A three-jaw gripper on a robot arm has short base jaws. Between each of them and its steel finger goes an extension, which this brief covers. Distances run outward from the gripper's axis with the jaws closed.

- Base jaw: flat face, with two M10 threads at 78 and 104 mm, each with a centring sleeve of 14 mm outside diameter and 8.5 mm length, half sunk.
- Finger: sits 85 mm above that face, with two sleeves at the same places. Its two M10 screws go on into the base jaw.
- Three jaws stand at 120° and move 20 mm outward. They must not touch when closed.
- Nothing may reach beyond 140 mm.
- Gripping force 3.6 kN a jaw, up to 112 mm above the finger's seat.
- Coolant mist; the weight counts against the robot's payload.
- 3,600 a year.

Weight counts, and the piece has the same outline all the way up, so it is cut from an aluminium extrusion. At 3,600 a year the die pays, and the long sides need no milling.

The profile runs from 16 to 120 mm along the slide and is 66 wide. Its inner end narrows to 32 mm; with square corners there, closed jaws would run into each other, and so they keep nearly 12 mm apart.

At the base jaw the grip bends it with 3.6 × 0.197 = 0.71 kN m. On a section 66 × 104 mm, less the holes and the narrowed end, that is about 7 MPa, so it hardly gives.

Both ends are faced to 85 mm, and each gets two 14 mm seats, 4.5 deep. The sleeves take the side forces and put the finger back in place after a change. The screws pass through in 11 mm holes. Hard anodising protects the faces from wear.

The part in CadQuery (millimetres):

```python
"""Top jaw."""

import cadquery as cq

LEAD_IN = 0.8  # chamfer of milled bores and spigots
CLEAR = {3: 3.4, 4: 4.5, 5: 5.5, 6: 6.6, 8: 9, 10: 11, 12: 13.5, 16: 17.5, 20: 24}
JAW = (16, 120, 66, 85)  # from and to along its slide, width, height
JAW_SCREWS = [(78, 0), (104, 0)]
JAW_SLEEVE, SLEEVE_SEAT = (10.5, 14, 8.5), 4.5  # centring sleeves round both screws, in both faces of a top jaw

JAW_OUTLINE = [(JAW[0], -16), (JAW[0] + 10, -JAW[2] / 2), (JAW[1], -JAW[2] / 2), (JAW[1], JAW[2] / 2), (JAW[0] + 10, JAW[2] / 2), (JAW[0], 16)]

jaw = (
    cq.Workplane("XY")
    .polyline(JAW_OUTLINE).close()
    .extrude(JAW[3])
    # jaw screws, with the upper sleeve seats
    .faces(">Z").workplane(origin=(0, 0, JAW[3]))
    .pushPoints(JAW_SCREWS)
    .cboreHole(CLEAR[10], JAW_SLEEVE[1], SLEEVE_SEAT)
    # lower sleeve seats
    .copyWorkplane(cq.Workplane("XY"))
    .pushPoints(JAW_SCREWS)
    .circle(JAW_SLEEVE[1] / 2)
    .cutBlind(SLEEVE_SEAT)
    .faces("<Z or >Z").edges("%CIRCLE")
    .chamfer(LEAD_IN)
)

result = jaw
```
